This lug holds the lower eye of the gas spring that balances a dispensing arm, and shifts to trim the balance. Datum: the upper link pin; x away from the head, z up, in mm.
- Spring eye: 8 thick, 14 across, bore 8.1, centred at (-13, -43).
- Trim: 4 up, 8 down, by an M5 screw from above at x 30.
- It slides between side plates 54 apart, clamped by M8 screws at (25, -35), and backs on a housing face at x 39. A ledge lies above it at z -18.
- A 3 mm stop plate sits on it at z -33, with an M6 screw at x 3.5.
- The lower link turns about (24, -69), its flat top 11 above that pin. Raised 30° toward the head, it must clear; its top has a 44 wide window from 11 to 74 beyond the pin.
- Load: 1.5 kN at the eye, mostly toward the housing.
- 150 a year.

The thrust goes straight back into the housing, so the lug is a 54 mm wide block with a flat heel and a narrower neck that reaches forward over the link and dips into its window when the link is raised. I mill it from 6061-T6.

The neck ends in a fork, 8.6 mm wide for the 8 mm eye. A shoulder screw, 8 x 16 with an M6 thread, is the pin. The near cheek is 6.7 mm thick: with 2 mm relieved under the screw's head, half the load gives 750 / (4.7 x 8) = 20 MPa. The far cheek is 12.2 mm, so it holds the screw's whole 11 mm thread.

The block's top is at z -25, which leaves 7 mm under the ledge for 4 mm of upward trim. Its lower front edge is bevelled 10.5 x 6 mm. Without that, the raised link would strike it at the lowest trim; with it, about 1 mm remains. The M5 thread runs through the full 20 mm height, so the screw can move the block over its whole travel.

The model, in CadQuery:

```python
"""Spring lug."""

import math
import cadquery as cq

PITCH = {2: 0.4, 3: 0.5, 4: 0.7, 5: 0.8, 6: 1, 8: 1.25, 10: 1.5}
DRILL_POINT = 140
GAP = 54  # between the side plates
HOUSING_FRONT = 39
LUG_CAP = (25, -35)
LUG_TOP, LUG_BOTTOM, LUG_FRONT, LUG_NECK_W, LUG_NECK_TOP = -25, -45, 10, 22, -33
LUG_FAR = 16.5  # the far cheek takes the eye screw's whole thread
LUG_EYE, FORK_W, FORK_DEEP = (-13, -43), 8.6, 11
ADJUSTER_X = 30
STOP_SCREW_X = 3.5
DOWN = (0, 0, -1)
NEAR = (0, -1, 0)
FAR = (0, 1, 0)
SIDES = (-1, 1)


def bore(at, way, d, depth, lead=0.3, end=()):
    """A flat-bottomed hole with a chamfer at the mouth; end holds further (radius, depth) points."""
    x_dir = cq.Vector(1, 0, 0)
    plane = cq.Plane(origin=at, xDir=x_dir, normal=x_dir.cross(cq.Vector(*way)))
    points = [(0, 0), (d / 2 + lead, 0), (d / 2, lead), (d / 2, depth), *(end or [(0, depth)])]
    return cq.Workplane(plane).polyline(points).close().revolve(360, (0, 0, 0), (0, 1, 0))


def tapped(at, way, screw, depth, through=False):
    if through:
        return bore(at, way, screw, depth)
    # Diameter and depth of the drilling that comes first
    d = round((screw - PITCH[screw]) * 20) / 20
    deep = depth + 2 * PITCH[screw]
    tip = deep + d / 2 / math.tan(math.radians(DRILL_POINT / 2))
    return bore(at, way, screw, depth, end=[(d / 2, depth), (d / 2, deep), (0, tip)])


LUG_R = LUG_NECK_TOP - LUG_EYE[1]
LUG_HEEL = [(HOUSING_FRONT, LUG_BOTTOM), (HOUSING_FRONT, LUG_TOP)]
LUG_BODY = [(LUG_FRONT, LUG_TOP), (LUG_FRONT, LUG_BOTTOM + 6), (LUG_FRONT + 10.5, LUG_BOTTOM), *LUG_HEEL]  # bevelled to clear the lower link at the lowest trim
LUG = [
    (LUG_FRONT, LUG_TOP),
    (LUG_FRONT, LUG_NECK_TOP),
    (LUG_EYE[0] - LUG_R, LUG_NECK_TOP),
    (LUG_EYE[0] - LUG_R, LUG_EYE[1] - LUG_R),
    (LUG_EYE[0] + 5, LUG_EYE[1] - LUG_R),
    (LUG_FRONT, LUG_BOTTOM),
    *LUG_HEEL,
]
EYE_SHOULDER = 16  # shoulder screw 8 x 16, ISO 7379
LUG_HOLES = [
    bore((LUG_EYE[0], -LUG_NECK_W / 2, LUG_EYE[1]), FAR, 8, EYE_SHOULDER),
    tapped((LUG_EYE[0], LUG_FAR, LUG_EYE[1]), NEAR, 6, LUG_FAR + LUG_NECK_W / 2 - EYE_SHOULDER + 1, True),
    *(tapped((LUG_CAP[0], s * GAP / 2, LUG_CAP[1]), (0, -s, 0), 8, 12) for s in SIDES),
    tapped((ADJUSTER_X, 0, LUG_TOP), DOWN, 5, LUG_TOP - LUG_BOTTOM, True),
    tapped((STOP_SCREW_X, 0, LUG_NECK_TOP), DOWN, 6, 9),
]

neck_mid = (LUG_FAR - LUG_NECK_W / 2) / 2
neck = (
    cq.Workplane("XZ", origin=(0, -LUG_NECK_W / 2, 0))
    .polyline(LUG).close()
    .extrude(-(LUG_NECK_W / 2 + LUG_FAR))
    .edges("|Y and <X").fillet(LUG_R - 1)
    .edges(cq.selectors.NearestToPointSelector((LUG_EYE[0] + 5, neck_mid, LUG_EYE[1] - LUG_R))).fillet(10)
    .edges(cq.selectors.NearestToPointSelector((LUG_FRONT, neck_mid, LUG_BOTTOM))).fillet(9)
)

fork = (
    cq.Workplane("XY", origin=(LUG_EYE[0] - 2 * LUG_R, 0, LUG_TOP - 40))
    .box(2 * LUG_R + FORK_DEEP, FORK_W, 40, centered=(False, True, False))
    .edges("|Z and >X").fillet(3.5)
)

lug = (
    cq.Workplane("XZ")
    .polyline(LUG_BODY).close()
    .extrude(GAP / 2, both=True)
    .union(neck)
    .edges(">X and >Z").fillet(2)
    .cut(fork)
)
for hole in LUG_HOLES:
    lug = lug.cut(hole)

result = lug
```
